This part is the backbone of a robot's outer arm. Datum: tool axis at x = y = 0, z = 0 at the cover's rim; elbow axis at x 175. Sizes in mm.

- Spline nut, from below: body 42, flange on z -67, six M3 on 48.
- Nose cover on the same face: four M3 on 61.
- Cover on z 0, flush with the outline: wall 3, with a 2 mm foam strip inside it, squeezed to 1.3.
- Elbow adapter, from below: 84 h7, face at z -48.5; four M5 on 73, 4 mm dowel at (210, 11.5). A 60 square motor rises through. A 4 mm gauge pin enters from below at (128.5, 0).
- Elbow stop: 22 mm sleeve at radius 54, toward +x at mid-travel, z -64 to -58, on the inner arm's top face, which passes under this part at z -64, but never under its nose; contact at ±140.5°; 0.63 kN.
- M4 threads: z 27 at (34, ±35), (80, ±41), with 4 mm dowels at (24, ±34); z -19 at (57, ±36.5); z 4 at x 149 and 166, y ±46.5.
- A belt circles the tool axis, needing 64 diameter above z -45.5.
- Its tightening screws push toward -x at (40.5, ±29, -14).
- 400 N thrust at the tool, 34 N m at the elbow.
- 1,200 a year.

Nut bore, elbow seat and drive posts must keep their places to a few hundredths, so one casting carries them all and is milled from two sides. It is A356 from a gravity die that parts at the cover's seam; the tray shape draws without a sand core.

The floor is 5 mm, the walls about 5 to 7 except at the belt room. The posts taper and run into the side walls, which stiffens them and feeds them with metal. Each front post is long enough for a screw and a dowel. A round chin drops to z -67 and gives the spline nut a bore 18 mm long. The elbow pad keeps 7.5 mm under the M5 heads. Two cast pads take the tightening screws.

Belt room is milled into the nose, because the cast wall, with its draft, stands closer than 32 mm to the axis in places. This leaves about 3.5 mm of wall at the thinnest, just above z -45.5. Two lugs, 6 mm deep, meet the elbow stop. Along the seam a ridge 3 mm high stands inside the outline and locates the cover through the foam strip.

The part in CadQuery (millimetres):

```python
"""Outer arm frame."""

import math
import cadquery as cq

PITCH = {3: 0.5, 4: 0.7, 5: 0.8, 8: 1.25, 10: 1.5}
CLEAR = {3: 3.4, 4: 4.5, 5: 5.5}
SINK = {3: 6, 4: 7.5, 5: 9}
LEAD_IN = 0.5
STOCK = 1.5  # machining allowance on the castings
PIN_D = 4
PIN_IN = 8
PIN_TIGHT = 3.98
PIN_LOOSE = 4.02
PIN_CLOCK = 4.1  # drilled for a dowel that only clocks what a spigot centres
OUTER_ARM = 175
J2_RANGE = 140
SEAM_Z = 282
ELBOW_ADAPTER_D, FRAME_PCD = 84, 73
ELBOW_PIN = (35, 11.5)
J2_MOTOR_Z = 233.5
J2_STOP_R, J2_STOP_SLEEVE_D, J2_STOP_OVERRUN = 54, 22, 0.5  # overrun: degrees from the end of the working range to the sleeve
LUG_W, LUG_L, LUG_H, LUG_R, LUG_DRAFT = 18, 18, 6, 2, 2  # at J2 two lugs of the frame meet the sleeve
J2_ZERO_R = 46.5
J2_ZERO_DEPTH = 8
PLAN = [(-45, 0), (-44, 13), (-40, 24), (-30, 31.5), (-12, 37), (10, 42.5), (35, 48), (67, 53.5), (100, 56), (140, 57), (175, 56), (196, 51.5), (214, 39.5), (226, 21.5), (230.5, 0)]
NOSE_L = 110  # how far back the nose's own lean reaches
FRAME_H = 57
FRAME_ROWS = [(-FRAME_H, 5.5, 2.5), (-40, 2.8, 0), (-20, 1, 0), (0, 0, 0)]
FRAME_FLOOR, FRAME_EDGE_R = 5, 3.5
TUB_ROWS = [(FRAME_FLOOR - FRAME_H, 9.8, 2), (-36, 8.3, 0), (-18, 7.3, 0), (4, 6.5, 0)]
BELT_ROOM_D, BELT_ROOM_Z = 64, -45.5  # milled in the nose's wall round the belt on the tool axis
GATE_AT, GATE_RELIEF_D, GATE_RELIEF = (130, 54.6), 3, 0.8  # room in the frame for the scar of the cover's gate
RIDGE_IN = 4.3
RIDGE_H = 3
RIDGE_DRAFT = 0.15
CHIN_Z, CHIN_R, CHIN_FRONT, CHIN_W = -67, 34.5, 37, 30
CHIN_ROWS = [(CHIN_Z - STOCK, -0.2, 0), (2 - FRAME_H, 1.2, 1), (-35, 1.6, 1)]  # height, growth, shift toward the elbow
NUT_BOSS_Z, NUT_BOSS_R = -49, 28
ELBOW_PAD_Z, ELBOW_PAD_R, MOTOR_WAY = -41, 48, 62
ELBOW_SEAT_Z = J2_MOTOR_Z - SEAM_Z
DECK_Z = 27
POST_R = 5.5
POST_THREAD = 11
POST_STOCK = 1.2
DECK_POSTS = [(x, side * y) for x, y in ((34, 35), (80, 41)) for side in (-1, 1)]
DECK_PINS = [(24, side * 34) for side in (-1, 1)]  # the first stands in a hole of the plate that the posts carry, the second in a slot
CARRIER_Z, CARRIER_X, CARRIER_Y = -19, 57, 36.5
JACK_Y, JACK_PAD_X, JACK_PAD, JACK_PAD_TOP = 29, 40.5, 10, -8  # two jack screws in the idler's carrier push off from cast pads
CARRIER_POSTS = [(CARRIER_X, side * CARRIER_Y) for side in (-1, 1)]
BRACKET_Z, BRACKET_X, BRACKET_FOOT_Y, BRACKET_FOOT_XS = 4, 163, 46.5, (-14, 3)
BRACKET_POSTS = [(BRACKET_X + dx, side * BRACKET_FOOT_Y) for dx in BRACKET_FOOT_XS for side in (-1, 1)]
POSTS = [(DECK_POSTS, DECK_Z), (CARRIER_POSTS, CARRIER_Z), (BRACKET_POSTS, BRACKET_Z)]
BOSS_R, BOSS_INSET, BOSS_LEAN, POST_DRAFT = 6.3, 4.8, 0.045, 0.02
FEED_PAD_X, FEED_PAD_Y, FEED_PAD_Z = (CARRIER_X + DECK_POSTS[3][0]) / 2, 40, -43  # joins the feet of two bosses on each side, so that one riser feeds both
FEED_PAD_W, FEED_PAD_TURN = 12, 9
BOSSES = [(((DECK_PINS[1][0] + DECK_POSTS[1][0]) / 2, DECK_PINS[1][1]), DECK_POSTS[1][0] - DECK_PINS[1][0], RIDGE_H), (DECK_POSTS[3], 0, RIDGE_H), (CARRIER_POSTS[1], 0, CARRIER_Z - 3),
          ((BRACKET_X + sum(BRACKET_FOOT_XS) / 2, BRACKET_FOOT_Y), BRACKET_FOOT_XS[1] - BRACKET_FOOT_XS[0], RIDGE_H)]  # place, length, top
NOSE_PCD = 61
NUT_D = 42
NUT_PCD = 48
NUT_THREAD = 7
CARRIER_T = 10


def on_circle(d, count, start=0):
    return [(d / 2 * math.cos(math.radians(start + 360 * k / count)), d / 2 * math.sin(math.radians(start + 360 * k / count))) for k in range(count)]


def both_sides(half):
    return half + [(x, -y) for x, y in half[::-1] if y]


def drilled(m, thread):
    """Depth of the tap drill's full diameter under a blind thread."""
    return thread + 2 * PITCH[m]


def turned(outline):
    """A solid of revolution about z, from points (radius, height)."""
    return cq.Workplane("XZ").polyline(outline).close().revolve(360, (0, 0, 0), (0, 1, 0)).val()


def tapped_hole(m, thread):
    """A blind thread at its major diameter, with the tap drill and its point below."""
    core, depth = (m - PITCH[m]) / 2, drilled(m, thread)
    return turned([(0, 0), (m / 2, 0), (m / 2, -thread), (core, -thread), (core, -depth), (0, -depth - core * math.tan(math.radians(20)))])


def seat(d, depth):
    """A flat-bottomed bore with a lead-in at its mouth."""
    r = d / 2
    return turned([(0, 0), (r + LEAD_IN, 0), (r, -LEAD_IN), (r, -depth), (0, -depth)])


def pin_hole(d=PIN_TIGHT, depth=PIN_IN + 1):
    """Blind and reamed: tight for a dowel pin, which is pressed in, or loose for the gauge pin."""
    r, drill = d / 2, PIN_D / 2 - 0.1
    return turned([(0, 0), (r + LEAD_IN, 0), (r, -LEAD_IN), (r, -depth), (drill, -depth), (drill, -depth - 1), (0, -depth - 1 - drill * math.tan(math.radians(20)))])


def level(z):
    return cq.Plane((0, 0, z), (1, 0, 0), (0, 0, 1))


def underside(z, x=0, y=0):
    """A face at height z that looks down."""
    return cq.Plane((x, y, z), (1, 0, 0), (0, 0, -1))


def set_at(plane, places, shape):
    """Copies of a shape at places on a plane."""
    return cq.Workplane(plane).pushPoints(places).eachpoint(lambda loc: shape.moved(loc), True)


def cone(r_low, r_high, height, x, z):
    """It stands at height z on the arm's centre line."""
    return cq.Solid.makeCone(r_low, r_high, height, cq.Vector(x, 0, z), cq.Vector(0, 0, 1))


def rounded(length, width, r, grow=0.0):
    return cq.Sketch().rect(length + 2 * grow, width + 2 * grow).vertices().fillet(r + grow)


def lofted(sections):
    """A ruled solid through sketches, each given with its height."""
    return cq.Workplane("XY").placeSketch(*[sketch.moved(cq.Location(cq.Vector(0, 0, z))) for z, sketch in sections]).loft(ruled=True)


def elbow_lugs():
    """They hang from z = 0, on either side of -x."""
    face = 180 - J2_RANGE - J2_STOP_OVERRUN - math.degrees(math.asin(J2_STOP_SLEEVE_D / 2 / J2_STOP_R))
    back = face - math.degrees(LUG_L / J2_STOP_R)
    corners = [on_circle(2 * J2_STOP_R + side * LUG_W, 1, 180 - angle)[0] for side, angle in ((-1, face), (1, face), (1, back), (-1, back))]
    outline = cq.Sketch().polygon([*corners, corners[0]]).vertices().fillet(LUG_R)
    return cq.Workplane("XY").placeSketch(outline).extrude(-LUG_H, taper=LUG_DRAFT).mirror("XZ", union=True)


def normals(points):
    """The direction to the left of a closed row of points, at each of them."""
    return [cq.Vector(0, 0, 1).cross(after - before).normalized() for before, after in zip(points[-1:] + points[:-1], points[1:] + points[:1])]


def plan(z, inset=0.0, nose=0.0):
    """The outer arm's outline at height z: the seam's, drawn in by inset, and at the nose by so much more."""
    ring = [cq.Vector(x, y, z) for x, y in both_sides(PLAN[::-1])]
    steps = [0.0]
    for a, b in zip(ring, ring[1:] + ring[:1]):
        steps.append(steps[-1] + (b - a).Length)
    points = [p + inward * inset + cq.Vector(nose * max(0, 1 - (p.x - PLAN[0][0]) / NOSE_L), 0, 0) for p, inward in zip(ring, normals(ring))]
    return cq.Wire.assembleEdges([cq.Edge.makeSpline(points, periodic=True, parameters=steps)])


def chin():
    """The round boss under the nose, and the tongue at its front."""
    boss = cq.Solid.makeLoft([cq.Wire.makeCircle(CHIN_R + grow, cq.Vector(back, 0, z), cq.Vector(0, 0, 1)) for z, grow, back in CHIN_ROWS], True)
    length, height = CHIN_FRONT - 0.2, 24
    tongue = lofted([
        (CHIN_Z - STOCK, rounded(length, CHIN_W, 8)),
        (CHIN_Z - STOCK + height, rounded(length, CHIN_W, 8, height * math.tan(math.radians(2)))),
    ])
    return cq.Workplane(obj=boss).union(tongue.translate((-length / 2, 0, 0)))


def frame_body():
    """The outside up to the seam, where the die parts."""
    return (
        cq.Workplane(obj=cq.Solid.makeLoft([plan(*row) for row in FRAME_ROWS]))
        .edges("<Z")
        .fillet(FRAME_EDGE_R)
        .union(chin())
        .union(elbow_lugs().translate((OUTER_ARM, 0, -FRAME_H)))
        # cored bore of the spline nut
        .cut(cone(NUT_D / 2 - STOCK, NUT_D / 2 - STOCK - 0.7, NUT_BOSS_Z - CHIN_Z + STOCK, 0, CHIN_Z - STOCK))
        # cored seat of the elbow adapter
        .cut(cone(ELBOW_ADAPTER_D / 2 - STOCK, ELBOW_ADAPTER_D / 2 - STOCK - 0.4, ELBOW_SEAT_Z - STOCK + FRAME_H, OUTER_ARM, -FRAME_H))
    )


def frame_tub():
    """The room inside, with the way for the J2 motor."""
    way_z, way_h = ELBOW_SEAT_Z - STOCK, ELBOW_PAD_Z + 2 - ELBOW_SEAT_Z + STOCK
    motor_way = lofted([
        (way_z, rounded(MOTOR_WAY, MOTOR_WAY, 5)),
        (way_z + way_h, rounded(MOTOR_WAY, MOTOR_WAY, 5, way_h * math.tan(math.radians(2)))),
    ])
    return (
        cq.Workplane(obj=cq.Solid.makeLoft([plan(*row) for row in TUB_ROWS]))
        .edges("<Z")
        .fillet(3)
        .cut(cone(NUT_BOSS_R + 2, NUT_BOSS_R, 8, 0, NUT_BOSS_Z - 8))
        .cut(cone(ELBOW_PAD_R + 3, ELBOW_PAD_R + 2, 16, OUTER_ARM, ELBOW_PAD_Z + 1 - 16))
        .union(motor_way.translate((OUTER_ARM, 0, 0)))
    )


def frame_ridge():
    return cq.Workplane(obj=cq.Solid.makeLoft([plan(0, RIDGE_IN), plan(RIDGE_H, RIDGE_IN + RIDGE_DRAFT)], True))


def half_width(x):
    (x0, y0), (x1, y1) = next((a, b) for a, b in zip(PLAN, PLAN[1:]) if b[0] > x)
    return y0 + (y1 - y0) * (x - x0) / (x1 - x0)


def boss_section(x, y, length, top, z):
    r, inset = BOSS_R + (top - z) * POST_DRAFT, BOSS_INSET - z * BOSS_LEAN
    ends = (x - length / 2 - r, x + length / 2 + r)
    corners = [(end, y - r) for end in ends] + [(end, half_width(end) - inset) for end in ends[::-1]]
    return cq.Sketch().polygon([*corners, corners[0]]).vertices("<Y").fillet(r - 0.2)


def frame_posts():
    """As cast, with stock on their tops; they stand on bosses that run into the walls."""
    foot = FRAME_FLOOR - FRAME_H - 1
    posts = cq.Workplane("XY")
    for (x, y), length, top in BOSSES:
        posts = posts.union(lofted([(z, boss_section(x, y, length, top, z)) for z in (foot, top)]))

    # each front post takes a screw and a dowel
    (x0, y0), (x1, y1) = DECK_PINS[1], DECK_POSTS[1]
    span, turn = math.hypot(x1 - x0, y1 - y0), math.degrees(math.atan2(y1 - y0, x1 - x0))
    low, high = RIDGE_H - 4, DECK_Z + POST_STOCK
    low_d = 2 * (POST_R + (high - low) * POST_DRAFT)
    posts = posts.union(
        cq.Workplane("XY", origin=((x0 + x1) / 2, (y0 + y1) / 2, low))
        .slot2D(span + low_d, low_d, turn)
        .workplane(offset=high - low)
        .slot2D(span + 2 * POST_R, 2 * POST_R, turn)
        .loft(ruled=True)
    )

    # the pad of a jack screw
    sections = []
    for z in (foot, JACK_PAD_TOP):
        lean = (CARRIER_Z + CARRIER_T / 2 - z) * POST_DRAFT
        sections.append((z, rounded(JACK_PAD + 2 * lean, JACK_PAD + 2 * lean, 2)))
    posts = posts.union(lofted(sections).translate((JACK_PAD_X - JACK_PAD / 2, JACK_Y + 1, 0)))

    feed_l, feed_h = DECK_POSTS[3][0] - CARRIER_X, FEED_PAD_Z - foot
    spread = 2 * feed_h * math.tan(math.radians(3))
    posts = posts.union(
        cq.Workplane("XY", origin=(FEED_PAD_X, FEED_PAD_Y, foot))
        .transformed(rotate=(0, 0, FEED_PAD_TURN))
        .rect(feed_l + spread, FEED_PAD_W + spread)
        .workplane(offset=feed_h)
        .rect(feed_l, FEED_PAD_W)
        .loft(ruled=True)
    )
    posts = posts.mirror("XZ", union=True)

    for places, top in POSTS:
        foot = min(top, RIDGE_H) - 4
        post = cone(POST_R + (top - foot) * POST_DRAFT, POST_R, top + POST_STOCK - foot, 0, 0)
        posts = posts.union(set_at(level(foot), [place for place in places if place not in DECK_POSTS[:2]], post))
    return posts


frame = frame_body().union(frame_ridge()).cut(frame_tub()).union(frame_posts())

# chin and spline nut
frame = (
    frame.cut(cq.Workplane(underside(CHIN_Z)).circle(2 * CHIN_R).extrude(2 * STOCK))
    .cut(set_at(underside(CHIN_Z), [(0, 0)], seat(NUT_D, NUT_BOSS_Z - CHIN_Z)))
    .cut(set_at(underside(CHIN_Z), on_circle(NUT_PCD, 6, 30) + on_circle(NOSE_PCD, 4, 45), tapped_hole(3, NUT_THREAD)))
)

# elbow
frame = (
    frame.cut(set_at(underside(-FRAME_H, OUTER_ARM), [(0, 0)], seat(ELBOW_ADAPTER_D, ELBOW_SEAT_Z + FRAME_H)))
    .cut(set_at(underside(-FRAME_H, OUTER_ARM), [(-J2_ZERO_R, 0)], pin_hole(PIN_LOOSE, J2_ZERO_DEPTH)))
    .cut(set_at(underside(ELBOW_SEAT_Z, OUTER_ARM + ELBOW_PIN[0], ELBOW_PIN[1]), [(0, 0)], seat(PIN_CLOCK, ELBOW_PAD_Z + 1 - ELBOW_SEAT_Z)))
)

frame = frame.cut(cq.Workplane(level(BELT_ROOM_Z)).circle(BELT_ROOM_D / 2).extrude(RIDGE_H - BELT_ROOM_Z))

# deck
frame = frame.cut(cq.Workplane(level(DECK_Z)).box(600, 200, 5, centered=(True, True, False)))
frame = frame.cut(set_at(level(DECK_Z), DECK_PINS, pin_hole()))

frame = (
    frame.copyWorkplane(cq.Workplane("XY", origin=(OUTER_ARM, 0, ELBOW_PAD_Z + 1)))
    .pushPoints(on_circle(FRAME_PCD, 4))
    .cboreHole(CLEAR[5], SINK[5], 1, 10)
)

for places, top in POSTS:
    frame = frame.cut(cq.Workplane(level(top)).pushPoints(places).circle(POST_R + 0.5).extrude(2))
    frame = frame.cut(set_at(level(top), places, tapped_hole(4, POST_THREAD)))

frame = frame.cut(cq.Workplane("XY", origin=(*GATE_AT, -GATE_RELIEF)).circle(GATE_RELIEF_D / 2).extrude(GATE_RELIEF + RIDGE_H + 1))

result = frame
```
